Power, signals and gas for a welding robot enter through one panel at the rear of its base. Design that panel; 2,000 are needed a year.

Positions are from the panel's middle, u to the left and v down, seen from outside.

- The base has a machined face with M5 threads at u ±82, v ±50, round an opening of 148 × 95 mm, which runs from v −43 to 52. The floor is 68 mm below the middle.
- Five threaded sockets pass through, held by nuts: 56 mm at (−42, 16), 32 mm at (51, −19), 14 mm at (8, 38), 24 mm at (42, 32) and 12 mm at (16, 12).
- Each shank has two flats, 3 mm less across than its diameter, facing ±u. Sockets must not turn when plugs are tightened.
- An M5 earth screw goes at (−44, −34).
- Expect spatter, dust and tugs on the cables.

The panel is flat and needs many exact openings but no depth, so I laser-cut it from 3 mm S235. That also lets each socket hole have its own two flats at no extra operation. The holes are 0.4 mm larger than the shanks and 0.2 mm wider across the flats: the sockets drop in, yet can hardly turn.

An outline of 178 × 116 mm covers the opening and leaves at least 4 mm of steel outside the 5.5 mm screw holes. It ends 10 mm above the floor. The narrowest bridge between sockets, from the 14 mm to the 12 mm one, is still nearly 14 mm wide. Corners have a 6 mm radius.

Powder coating resists the workshop, but would insulate the panel. The earth lug's patch and the nut seats on the back are therefore masked. So are the edges of the socket holes: powder of 0.06 to 0.1 mm on each flat would take up most or all of the 0.2 mm there, and the sockets would jam.

CAD program (CadQuery, mm):

```python
"""Connector plate."""

import cadquery as cq

CLEAR = {3: 3.4, 4: 4.5, 5: 5.5, 6: 6.6, 8: 9, 10: 11, 12: 13.5, 16: 18}

SOCKETS = {  # diameter of the shank, and its place across and below the plate's middle
    "Motor socket": (56, (-42, 16)), "Signal socket": (32, (51, -19)), "Gas coupling": (14, (8, 38)), "Welding terminal": (24, (42, 32)),
    "Grease outlet": (12, (16, 12)),
}
SOCKET_FLAT = 1.5
PLATE_EARTH_AT = (-44, -34)  # on the plate's back, a patch round this hole and the seats of the sockets' nuts stay bare of powder, as do the edges of the sockets' holes
THICKNESS = 3


def keyed(u, v, diameter, across):
    """A cutter for a keyed hole: diameter, width across two flats."""
    flats = cq.Workplane("XY").center(u, v).rect(across, 2 * diameter).extrude(THICKNESS)
    return cq.Workplane("XY").center(u, v).circle(diameter / 2).extrude(THICKNESS).intersect(flats)


result = (
    cq.Workplane("XY")
    .box(178, 116, THICKNESS, centered=(True, True, False))
    .edges("|Z").fillet(6)
    .faces(">Z").workplane(origin=(0, 0, 0))
    .pushPoints([(-82, -50), (82, -50), (82, 50), (-82, 50), PLATE_EARTH_AT])
    .hole(CLEAR[5])
)
for d, at in SOCKETS.values():
    result = result.cut(keyed(*at, d + 0.4, d - 2 * SOCKET_FLAT + 0.2))
```
